A sliding hook is a 2.5 mm upright plate on two rods, and the handle pushes it well to one side of them. It needs a second bearing on the lower rod, at least 20 mm further left, or it will tilt and drag. That is this part's job.

Take x from the hook's right face, y from the box's back (negative to the front) and z from the top wall. The hook's left face is at x = −2.5, from y = −42 to −3.5. Above it a flange turns left, with its underside at z = 40.5 and a 2.5 mm inside bend. The handle rubs on the right face, which must stay smooth. It pushes with 8 N (25 mm of spring × 0.32 N/mm) at y = −28.

Both rods run at y = −11. The lower one is 8 mm, at z = 20.5. The upper one, at z = 32, carries a spring 8.5 mm outside that must pass freely. Keep above z = 9, in front of y = −2 and right of x = −45. We need 2,000 a year, for indoor use.

A Z-shaped strip reaches from the hook's face to a second point on the rod with two bends. I cut it by laser from 2 mm S235. It is plated after welding, together with the hook.

The far leg is centred at x = −25, 23.75 mm from the middle of the hook's plate. The handle's push makes 8 × 17 = 136 Nmm about the rods, so each bearing sees only about 6 N. The leg has an 8.3 mm hole for the lower rod. The upper hole is 10 mm, which clears the spring by 0.75 mm all round; only one rod needs to guide here.

The other end laps the hook's left face. Two 6.5 mm holes in it are filled by plug welds, so the right face stays free for the handle.

The top edge is 0.3 mm below the hook's flange. Beside the hook it is notched down to z = 38, where the flange's inside bend begins.

The part in FreeCAD (millimetres):

```python
"""Hook guide."""

import FreeCAD as App
import Part
from FreeCAD import Vector

STRIP = 2
PLATE = 2.5
ROD_Y = -11
LOWER_ROD_Z = 20.5
UPPER_ROD_Z = 32
ROD_D = 8
HOOK_TOP = 43
HOOK_FRONT = -42


def round_corners(shape, radius, *corners):
    """Round the upright edges that stand at these x, y corners."""
    edges = [
        e for e in shape.Edges
        if e.BoundBox.ZLength > 1
        and any((e.CenterOfMass - Vector(x, y, e.CenterOfMass.z)).Length < 0.01 for x, y in corners)
    ]
    return shape.makeFillet(radius, edges)


def holes(x, d, *places):
    """Cylinders through the strip, along +x from x, at these y, z places."""
    return [Part.makeCylinder(d / 2, STRIP, Vector(x, y, z), Vector(1, 0, 0)) for y, z in places]


lap, leg, front = -PLATE - STRIP / 2, -25, -24
half = STRIP / 2
bottom = 11.5

outline = [
    (lap + half, HOOK_FRONT),
    (lap + half, front + half),
    (leg + half, front + half),
    (leg + half, -3.5),
    (leg - half, -3.5),
    (leg - half, front - half),
    (lap - half, front - half),
    (lap - half, HOOK_FRONT),
]
points = [Vector(x, y, bottom) for x, y in outline]
profile = Part.Face(Part.makePolygon(points + points[:1]))
guide = profile.extrude(Vector(0, 0, HOOK_TOP - PLATE - 0.3 - bottom))

# inner and outer radii of the two bends
guide = round_corners(guide, STRIP, (lap - half, front - half), (leg + half, front + half))
guide = round_corners(guide, 2 * STRIP, (lap + half, front + half), (leg - half, front - half))

cuts = [Part.makeBox(10, -HOOK_FRONT, 2 * PLATE, Vector(-10, HOOK_FRONT, HOOK_TOP - 2 * PLATE))]
cuts += holes(lap - half, 6.5, (-35.5, 21), (-35.5, 32.5))  # for plug welds
cuts += holes(leg - half, ROD_D + 0.3, (ROD_Y, LOWER_ROD_Z))
cuts += holes(leg - half, 10, (ROD_Y, UPPER_ROD_Z))

result = guide.cut(cuts).removeSplitter()
Part.show(result)
```
